A camera mast is turned by a geared servo through one pair of spur gears, and the small gear is still missing. Its partner is an anodised aluminium gear of module 2, 20° pressure angle and 180 mm pitch diameter, at a centre distance of 108 mm. The servo's shaft is 12 mm across with a 4 mm key, and has a 15 mm shoulder; from there to its end it measures 23 mm, with an M4 thread in the end. The partner's teeth start 1 mm above the shoulder and are 16 mm wide. The peak torque on the shaft is 7.8 N m, in both directions, and the mast should not rattle when it stops. We need 40 a year, greased, in damp air.

A centre distance of 108 mm less the partner's 90 leaves a pitch radius of 18 mm, so 18 teeth. At 20° that is just enough to hob without undercut.

The peak tooth force is 7.8 N m / 18 mm = 433 N. Over 16 mm of contact the root stress is about 44 MPa, so plain C45 does without hardening. The pinion makes five turns for each of the gear's and wears first, which is why it is the steel one.

The width is 24 mm. It covers the partner's teeth on both sides and stands 1 mm past the shaft's end, so a screw and washer in the end clamp it hard on the shoulder. The reamed 12 mm bore has a broached keyway, with over 7 mm of steel left to the tooth roots. The teeth are thinned by only 0.1 mm, to keep the play small.

CAD program (CadQuery, mm):

```python
"""Pan pinion. z = 0 lies on the shaft's shoulder; a screw in the shaft's end clamps it there."""

import math
import cadquery as cq

MODULE = 2
PINION_TEETH = 18
BACKLASH = 0.1
PINION_W = 24
PINION_KEY_TOP = 7.8
PAN_GEARBOX = {"size": 42, "pilot": 35, "circle": 50, "screw": 4, "shaft": 12, "reach": 30, "key": 4, "parts": (55, 60, 30, 20), "shoulder": (15, 7)}


def polar(radius, degrees):
    return radius * math.cos(math.radians(degrees)), radius * math.sin(math.radians(degrees))


def gear_outline(teeth):
    """Involute teeth of 20 degrees, one of them on +x."""
    pitch = MODULE * teeth / 2
    base, tip, root = pitch * math.cos(math.radians(20)), pitch + MODULE, pitch - 1.25 * MODULE
    start = max(base, root)
    flank = (start + tip) / 2

    def half_angle(radius):
        roll = math.acos(base / radius)
        return math.degrees((math.pi * MODULE / 2 - BACKLASH) / (2 * pitch) + math.tan(math.radians(20)) - math.radians(20) - math.tan(roll) + roll)

    outline = cq.Workplane("XY").moveTo(*polar(root, -half_angle(start)))
    for k in range(teeth):
        middle, next_one = 360 * k / teeth, 360 * (k + 1) / teeth
        if start > root:
            outline = outline.lineTo(*polar(start, middle - half_angle(start)))
        outline = (
            outline
            .threePointArc(polar(flank, middle - half_angle(flank)), polar(tip, middle - half_angle(tip)))
            .threePointArc(polar(tip, middle), polar(tip, middle + half_angle(tip)))
            .threePointArc(polar(flank, middle + half_angle(flank)), polar(start, middle + half_angle(start)))
        )
        if start > root:
            outline = outline.lineTo(*polar(root, middle + half_angle(start)))
        outline = outline.threePointArc(polar(root, (middle + next_one) / 2), polar(root, next_one - half_angle(start)))
    return outline.close()


bore, key = PAN_GEARBOX["shaft"], PAN_GEARBOX["key"]
pinion = (
    gear_outline(PINION_TEETH)
    .extrude(PINION_W)
    .cut(cq.Workplane("XY").circle(bore / 2).extrude(PINION_W))
    .cut(cq.Workplane("XY").box(PINION_KEY_TOP, key, PINION_W, centered=(False, True, False)))  # DIN 6885
)

result = pinion
```
